- Job: back and sides of a wall-hung electrical cabinet that weighs 260 kg complete. Separate walls close its top and bottom.
- Datum: centre of the back, on the wall; x right, y up, z into the room.
- Wall: four M12 studs at x ±381, y ±1016. Two people must be able to hang it before tightening.
- Front covers: 2292 tall, 921 wide overall, seated at z = 264. Their M6 screws are at x ±446.5, y 0, ±502 and ±1004.
- End walls: flanges 28 deep lie inside the sides, with 5 mm fixings 14 from each end at z = 33, 99, 165 and 231.
- Interior: four M12 studs at x −240.5 and 195.5, y ±875.
- Earth bar: two M8 studs at x 288 and 392, y 924.
- Hands and cables need an open front at least 850 wide.
- Indoors, dry. 4,000 a year.

The box has to hang 260 kg on two studs and give the covers a flat rim. One sheet of 2.66 mm galvanised steel, laser cut and folded four times, makes back, sides and front lips with no seam along its length.

If the upper two studs take all the weight, each bears 1275 N on 12 x 2.66 mm, or 40 MPa. Their holes are keyholes: a 30 mm circle passes over nut and washer, and the box drops 30 mm until the stud sits in the top of a 14 mm slot. The lower holes are plain, 14 mm, and miss their studs until then: the foot is held out clear of these while the box drops, then swung in over them, and their nuts go on last.

The lips are 30 mm wide. That holds the M6 tappings, 17 mm from the outer face, and leaves an opening of 867 mm. The box is 927 mm wide, so the 921 mm covers stand just inside its edges. Studs are pressed into the bare sheet before powder coating, which keeps their seats metal to metal.

The part in FreeCAD (millimetres):

```python
"""Box."""

import math
import FreeCAD as App
import Part
from FreeCAD import Vector

SIDES = (-1, 1)
BOX_W, BOX_H, BOX_D = 927, 2292, 264
BOX_T, BOX_R, BOX_FLANGE = 2.66, 2.2, 30
WALL_HOLE, WALL_HOLES, KEYHOLE = 14, (762, 2032), 30  # the upper two are keyholes, which also take a lifting hook
RIVET_D, RIVET_IN, RIVET_PITCH, SIDE_RIVETS = 5, 14, 66, 4
CENTRE = -22.5  # the interior stands to the left, as the feeders leave to the right
GUTTER_SCREWS = 5
GUTTER_PITCH = 502
OUTER_SCREW_X = 446.5
STUD_D = 12
STUD_X = 218
STUD_SPAN = 1750
GROUND_FIXING, GROUND_FIXINGS = 8, (-52, 52)
GROUND_AT = (340, 2070)
MIDDLE = BOX_H / 2
STUDS = [(s * STUD_X, MIDDLE + t * STUD_SPAN / 2) for s in SIDES for t in SIDES]
GUTTER_LEVELS = [(n - (GUTTER_SCREWS - 1) / 2) * GUTTER_PITCH for n in range(GUTTER_SCREWS)]
RIVET_DEPTHS = [BOX_D / 2 + (n - (SIDE_RIVETS - 1) / 2) * RIVET_PITCH for n in range(SIDE_RIVETS)]


def rounded(inset, radius):
    """The block of the box, inset at the back, front and sides, with its long edges rounded."""
    block = Part.makeBox(BOX_W - 2 * inset, BOX_H, BOX_D - 2 * inset, Vector(inset - BOX_W / 2, -BOX_H / 2, inset))
    return block.makeFillet(radius, [e for e in block.Edges if abs(e.Length - BOX_H) < 0.01])


def holes(points, diameter, z0, z1):
    return [Part.makeCylinder(diameter / 2, z1 - z0, Vector(x, y, z0)) for x, y in points]


def keyhole(x, y):
    """A round hole at x, y with a slot upwards."""
    r, slot = KEYHOLE / 2, WALL_HOLE / 2
    neck = math.sqrt(r**2 - slot**2)
    a, b = Vector(x - slot, y + neck, 0), Vector(x + slot, y + neck, 0)
    c, d = Vector(x + slot, y + KEYHOLE, 0), Vector(x - slot, y + KEYHOLE, 0)
    wire = Part.Wire([
        Part.Arc(a, Vector(x, y - r, 0), b).toShape(),
        Part.LineSegment(b, c).toShape(),
        Part.Arc(c, Vector(x, y + KEYHOLE + slot, 0), d).toShape(),
        Part.LineSegment(d, a).toShape(),
    ])
    return Part.Face(wire).extrude(Vector(0, 0, BOX_T))


BOX_STUDS = [(GROUND_AT[0] + x, GROUND_AT[1] - MIDDLE, GROUND_FIXING) for x in GROUND_FIXINGS] + [(CENTRE + x, z - MIDDLE, STUD_D) for x, z in STUDS]

lip = BOX_W / 2 - BOX_FLANGE
box = rounded(0, BOX_R + BOX_T).cut(rounded(BOX_T, BOX_R))
box = box.cut(Part.makeBox(2 * lip, BOX_H, BOX_D / 2, Vector(-lip, -BOX_H / 2, BOX_D / 2)))

cuts = holes([(s * OUTER_SCREW_X, y) for s in SIDES for y in GUTTER_LEVELS], 6, BOX_D - BOX_T, BOX_D)
cuts += holes([(s * WALL_HOLES[0] / 2, -WALL_HOLES[1] / 2) for s in SIDES], WALL_HOLE, 0, BOX_T)
cuts += [keyhole(s * WALL_HOLES[0] / 2, WALL_HOLES[1] / 2 - KEYHOLE) for s in SIDES]
for x, y, d in BOX_STUDS:
    cuts += holes([(x, y)], d, 0, BOX_T)
for s in SIDES:
    for z in RIVET_DEPTHS:
        cuts.append(Part.makeCylinder(RIVET_D / 2 + 0.1, BOX_W, Vector(-BOX_W / 2, s * (MIDDLE - RIVET_IN), z), Vector(1, 0, 0)))

result = box.cut(cuts).removeSplitter()
Part.show(result)
```
